- Fixed axle for one track wheel of a mower, held between two 4 mm steel plates.
- Datum: halfway between the plates, whose inner faces stand at ±33 mm.
- The outer plate has a 13 mm hole or slot. The inner plate has an open slot, 16.5 mm wide, into which the axle slides sideways.
- Two ball bearings of 20 mm bore sit on it, centred at ±16 mm. Spacers fill the rest, so the plates can be clamped against the stack with about 40 kN.
- The axle must not turn while it is tightened.
- Wheel load: 990 N radially, plus 500 N sideways at a radius of 81 mm.
- Wet and muddy; 6,000 a year.

Clamping loads this axle more than the wheel does. It is the tie between two M12 bolts, one in each end. Round the thread, 201 mm² remain of the 20 mm bar, so 40 kN gives about 200 MPa. The wheel adds some 30 MPa in bending. Mild steel would be at its limit, so I take C45.

Ground bar already has the diameter for the bearings, so its outside stays as it is between the ends. A 10.2 mm hole is drilled right through, both ends are turned and tapped, and the flats are milled on the inner one.

The outer end stops at 32 mm, 1 mm short of its plate, so the bolt clamps the stack and not the axle's end. The inner end goes on to 36 mm, into the plate's slot but not through it. Two flats, 16 mm apart, lie in the slot with 0.5 mm of play and stop the axle from turning. Small chamfers lead the bearings on.

CAD program (FreeCAD, mm):

```python
"""Axle. Fixed axle of ground bar, tapped M12 at both ends, with two flats on its inner end."""

import FreeCAD as App
import Part
from FreeCAD import Vector

SIDES = (-1, 1)  # of the axle, for its two flats
WALL_T = 4
BEARING_BORE = 20
BEAM_W = 74
BEAM_GAP = BEAM_W - 2 * WALL_T
AXLE_L = BEAM_GAP - 2
AXLE_THREAD = 21
FLATS_AF, FLATS_L = 16, 4  # the axle's inner end lies in the slot of the inner plate, and can't turn

seat, land = BEARING_BORE / 2, AXLE_L / 2 - AXLE_THREAD
outer, inner = AXLE_L / 2, -AXLE_L / 2 - FLATS_L

axle = Part.makeCylinder(seat, outer - inner, Vector(0, 0, inner))
axle = axle.makeChamfer(0.6, [e for e in axle.Edges if isinstance(e.Curve, Part.Circle)])

# Tapping drill right through, and the threads from both ends
axle = axle.cut(Part.makeCylinder(5.1, outer - inner + 2, Vector(0, 0, inner - 1)))
axle = axle.cut(Part.makeCylinder(6, outer - land + 1, Vector(0, 0, land)))
axle = axle.cut(Part.makeCylinder(6, -land - inner + 1, Vector(0, 0, inner - 1)))

for s in SIDES:
    y = min(s * FLATS_AF / 2, s * BEARING_BORE)
    axle = axle.cut(Part.makeBox(2 * seat, BEARING_BORE - FLATS_AF / 2, AXLE_L / 2, Vector(-seat, y, -AXLE_L)))

result = axle.removeSplitter()
Part.show(result)
```
